In the cast base of a robot, a hardened pin carries the lever of an end stop. The pin is pressed in through a hole in a post, and this part closes that hole.

- Two M8 threads, one 64 mm above the other. The lower one is the datum.
- Hole: 20 mm diameter, centred 46 mm above the datum. The pin ends about 5 mm below the surface.
- The flat pad around them ends in a half circle of 17 mm radius about the upper thread, and widens slightly downwards.
- Should the pin ever work loose, it must not come out.
- Must come off for service. No load in normal use.
- 30 a year, visible from outside.

A flat plate is enough: the press fit holds the pin, and the cover only limits how far it could creep, about 5 mm. Laser-cut mild steel, 3 mm thick and painted, does that without tooling.

The shape is a strip with round ends, 28 mm wide and 92 mm long, centred on the two screws. It overlaps the 20 mm hole by 4 mm on either side. It also stays 3 mm inside the pad's rounded top, so a casting that is slightly off doesn't leave the edge hanging over.

Both holes are 9 mm, for M8 button screws, whose low heads suit a visible face. The pin's hole lies between the screws, so a push from the pin is held on both sides.

CAD program (build123d, mm):

```python
"""Post cover. The origin lies on the pad's face, 40 mm below the lower thread; y points up and z outward."""

import math
from dataclasses import dataclass, replace
from itertools import product as combinations
from build123d import *

X, Y, Z = Vector(1, 0, 0), Vector(0, 1, 0), Vector(0, 0, 1)
PITCH = {3: 0.5, 4: 0.7, 5: 0.8, 6: 1, 8: 1.25, 10: 1.5, 12: 1.75, 16: 2, 20: 2.5}
CLEARANCE = {3: 3.4, 4: 4.5, 5: 5.5, 6: 6.6, 8: 9, 10: 11, 12: 13.5, 16: 17.5, 20: 22}
COUNTERBORE = {3: 6.5, 4: 8, 5: 10, 6: 11, 8: 15, 10: 18, 12: 20, 16: 26, 20: 33}
WASHERS = {10: (10.5, 20, 2), 12: (13, 24, 2.5)}  # bore, outside, thickness


def facing(way, at=(0, 0, 0), x=None):
    """The place whose z points that way."""
    way = Vector(way)
    return Plane(at, x_dir=x or (Y if abs(way.X) > 0.7 else X) - way * way.dot(Y if abs(way.X) > 0.7 else X), z_dir=way).location


def point(place, x=0.0, y=0.0, z=0.0):
    return (place * Pos(x, y, z)).position


def heading(place, way=Z):
    return point(place, *way) - place.position


def polar(r, angle):
    return r * math.cos(math.radians(angle)), r * math.sin(math.radians(angle))


def grid(xs, ys, zs):
    return list(combinations(*(v if isinstance(v, (list, tuple)) else [v] for v in (xs, ys, zs))))


@dataclass(frozen=True)
class Bolts:
    """A pattern of screws: where the heads bear, the way they face, and the thickness that they clamp."""

    seats: list
    out: Vector
    size: int
    length: float
    grip: float
    sunk: float = 0  # depth of the counterbore
    through: float = 0  # thickness of a piece that is tapped right through
    kind: str = "ISO4762"
    washers: bool = False

    def at(self, place):
        return replace(self, seats=[tuple(point(place, *p)) for p in self.seats], out=heading(place, self.out))

    @property
    def places(self):
        return [facing(self.out, p) for p in self.seats]

    @property
    def counterbore(self):
        return WASHERS[self.size][1] + 2 if self.washers else COUNTERBORE[self.size]

    @property
    def thread_depth(self):
        return self.through or math.ceil(self.length - self.grip + 1.5 * PITCH[self.size] + 0.5)

    @property
    def drill_depth(self):
        return self.through or math.ceil(self.thread_depth + 2 * PITCH[self.size])

    @property
    def core(self):
        return round(self.size - PITCH[self.size] + 0.01, 1)

    @property
    def threads(self):
        return [{"male": False, "d": self.size, "pitch": PITCH[self.size], "from": point(p, z=-self.grip),
                 "to": point(p, z=-self.grip - self.thread_depth)} for p in self.places]

    def holes(self, steps):
        tool = spun([(0, steps[0][1]), *((d / 2, z) for d, *ends in steps for z in ends), (0, steps[-1][2])])
        add([tool.moved(p) for p in self.places], mode=Mode.SUBTRACT)

    def clear(self):
        """Cuts the clearance holes, with their counterbores."""
        self.holes([*[(self.counterbore, self.sunk + 1, 0)] * bool(self.sunk), (CLEARANCE[self.size], 0 if self.sunk else 0.5, -self.grip - 0.5)])

    def tap(self):
        """Cuts the tapped holes."""
        end = -self.grip - self.thread_depth
        self.holes([(self.size, 0.5 - self.grip, end), *[(self.core, end, -self.grip - self.drill_depth)] * (not self.through)])


def spun(outline, at=Location()):
    return Solid.revolve(Face(Wire.make_polygon([(r, 0, z) for r, z in outline])), 360, Axis.Z).moved(at)


def slab(sketch, z0, z1, at=Location(), mode=Mode.ADD, taper=0):
    """Extrudes a sketch from z0 to z1 of the place."""
    extrude(sketch.moved(at * Pos(0, 0, z0)), amount=abs(z1 - z0), dir=heading(at) * math.copysign(1, z1 - z0), mode=mode, taper=taper)


def wrapped(circles):
    """The outline that a band takes round (x, y, r) circles, listed anticlockwise; one with a negative r presses it in."""
    runs = []
    for (x0, y0, r0), (x1, y1, r1) in zip(circles, [*circles[1:], circles[0]]):
        runs.append(math.degrees(math.atan2(y1 - y0, x1 - x0) - math.acos((r0 - r1) / math.hypot(x1 - x0, y1 - y0))))
    arcs = [[Vector(x, y) + Vector(*polar(r, a + (b - a) % math.copysign(360, r) * f)) for f in (0, 0.5, 1)]
            for (x, y, r), a, b in zip(circles, [runs[-1], *runs], runs)]
    edges = [e for p, q in zip(arcs, [*arcs[1:], arcs[0]]) for e in (Edge.make_three_point_arc(*p), Edge.make_line(p[2], q[0]))]
    return Face(Wire(edges))


POST_PAD = (36, 122)
POST_SCREWS = Bolts(grid(0, (40, 104), 3), Z, 8, 14, 3, kind="ISO7380")

with BuildPart() as cover:
    slab(wrapped([(x, y, POST_PAD[0] / 2 - 4) for x, y, _ in POST_SCREWS.seats]), 0, POST_SCREWS.grip)
    POST_SCREWS.clear()

result = cover.part
```
